- The load-bearing link between shoulder and elbow joints of a small robot arm. Separate covers give it its looks.
- Datum: shoulder seam, z = 0, on the tube's axis; elbow seam at z = 128.
- At each seam, a cast housing with a 71 mm H6 socket whose floor lies 4 mm beyond the seam. Eighteen countersunk M2.5 holes point radially inward on the seam plane, at 15°, 30° and every 20° on, counted the other way round at the elbow.
- An O-ring of 1 mm cord must seal each end at the socket's floor.
- Two half shells, about 76 mm inside at the waist, hook on at z = 24 and 104, at 0° and 180°.
- A bundle of five wires runs through and must be tied down near both ends.
- Peak bending moment: 107 N·m.
- Damp, IP54 at the seams.
- 1,000 a year.

A round tube is light and stiff in every direction, and drawn 6061 needs little cutting. Both ends are turned in one chucking, so the two joints line up.

The tube is 136 mm long, 4 mm past each seam. Its ends are 70.96 mm across with a 60 mm bore: 5.5 mm of wall for the eighteen M2.5 threads. They are also bonded. A 1.4 mm chamfer at each end makes room for the O-ring in the socket's corner.

Between the ends the outside tapers to 65 mm, which leaves a 2.5 mm wall. The clip grooves take 0.8 mm of it. Even with 1.7 mm all round, 107 N·m bends the tube at 22 MPa, far below the alloy's yield. A thinner wall would save little and make the grooves delicate.

The grooves are 13 mm long, so the staggered clips of both shells fit into one. Pairs of 3.2 mm holes at z = 34 and 94 take the cable ties. Left open, these four holes would let damp into the bore past the O-rings, for the half shells are not sealed. So each is closed with silicone once the wires are tied, before the half shells go on. The silicone is a neutral-curing one of the alkoxy kind, which doesn't corrode the copper in the wires and joints; the oxime kind can. Whoever changes the wires later must close the holes again.

The part in FreeCAD (millimetres):

```python
"""Upper arm tube."""

import math
import FreeCAD as App
import Part
from FreeCAD import Vector

UPPER_ARM = 234
LEAD = 0.4  # lead-in chamfer
FIT = 0.02  # comes off the radius of a pilot
branch_x = 53
socket_r = 35.5
spigot = 4
seam_screw = (2.5, 10)
seam_screws = 18
tube_r = 32.5
tube_bore = 30
tie_side = 180
TIE_HOLE, TIE_PITCH, TIE_FROM_END = 3.2, 8, 34  # where cable ties go through the arm tubes; closed with silicone after tying
seam_angles = [360 / seam_screws * (k + 0.5) + 5 * (k == 0) for k in range(seam_screws)]  # one stands off, and clocks the seam
UPPER_SPAN = UPPER_ARM - 2 * branch_x
CLIP_W = 3
CLIP_FROM_END = 24
CATCH_W = 4
CATCH_DEPTH = 0.8
SEAL_CHAMFER = 1.4


def chamfered(corners):
    """Corners (r, z) or (r, z, chamfer) as plain points."""
    points = []
    for k, (r, z, *size) in enumerate(corners):
        if not size:
            points.append((r, z))
            continue
        for other in (corners[k - 1], corners[(k + 1) % len(corners)]):
            share = size[0] / math.dist((r, z), other[:2])
            points.append((r + (other[0] - r) * share, z + (other[1] - z) * share))
    return points


def section(corners):
    """Half the section of a round piece, to be revolved about z."""
    points = [Vector(r, 0, z) for r, z in chamfered(corners)]
    return Part.Face(Part.makePolygon(points + points[:1]))


def rod(d, depth):
    """What a drill takes out below a face, starting 1 mm above it."""
    return Part.makeCylinder(d / 2, depth + 1, Vector(0, 0, -depth))


def on_rim(r, angles, z=0):
    """Places on a cylinder, each with its z pointing outward."""
    outward = App.Placement(Vector(r, 0, z), App.Rotation(Vector(0, 1, 0), 90))
    return [App.Placement(Vector(0, 0, 0), App.Rotation(Vector(0, 0, 1), a)) * outward for a in angles]


def holes(tool, places):
    return [tool.transformed(place.toMatrix()) for place in places]


def arm_tube_corners(span):
    r, a, b, ramp = socket_r - FIT, -spigot, span + spigot, 10
    return [(tube_bore, a, LEAD), (r, a, SEAL_CHAMFER), (r, spigot + 1), (tube_r, spigot + 1 + ramp),
            (tube_r, span - spigot - 1 - ramp), (r, span - spigot - 1), (r, b, SEAL_CHAMFER), (tube_bore, b, LEAD)]


def arm_tube_holes(span):
    far = [-a for a in seam_angles]  # the far seam's holes count the other way round
    return on_rim(socket_r, seam_angles) + on_rim(socket_r, far, span)


def tie_holes(span):
    half = math.degrees(TIE_PITCH / 2 / tube_r)
    return [place for z in (TIE_FROM_END, span - TIE_FROM_END) for place in on_rim(tube_r, (tie_side - half, tie_side + half), z)]


def catch(length):
    """The groove that the clips of a pair of half shells hook into."""
    x, y, z = length / 2, CATCH_W / 2, -CATCH_DEPTH
    wire = Part.Wire([
        Part.LineSegment(Vector(-x, -y, z), Vector(x, -y, z)).toShape(),
        Part.Arc(Vector(x, -y, z), Vector(x + y, 0, z), Vector(x, y, z)).toShape(),
        Part.LineSegment(Vector(x, y, z), Vector(-x, y, z)).toShape(),
        Part.Arc(Vector(-x, y, z), Vector(-x - y, 0, z), Vector(-x, -y, z)).toShape(),
    ])
    return Part.Face(wire).extrude(Vector(0, 0, 2 * CATCH_DEPTH))


span = UPPER_SPAN

tube = section(arm_tube_corners(span)).revolve(Vector(0, 0, 0), Vector(0, 0, 1), 360)
tube = tube.cut(holes(rod(seam_screw[0], 7), arm_tube_holes(span)))
tube = tube.cut(holes(rod(TIE_HOLE, 4), tie_holes(span)))
tube = tube.cut(holes(catch(3 * CLIP_W), [place for z in (CLIP_FROM_END, span - CLIP_FROM_END) for place in on_rim(tube_r, (0, 180), z)]))

result = tube
Part.show(result)
```
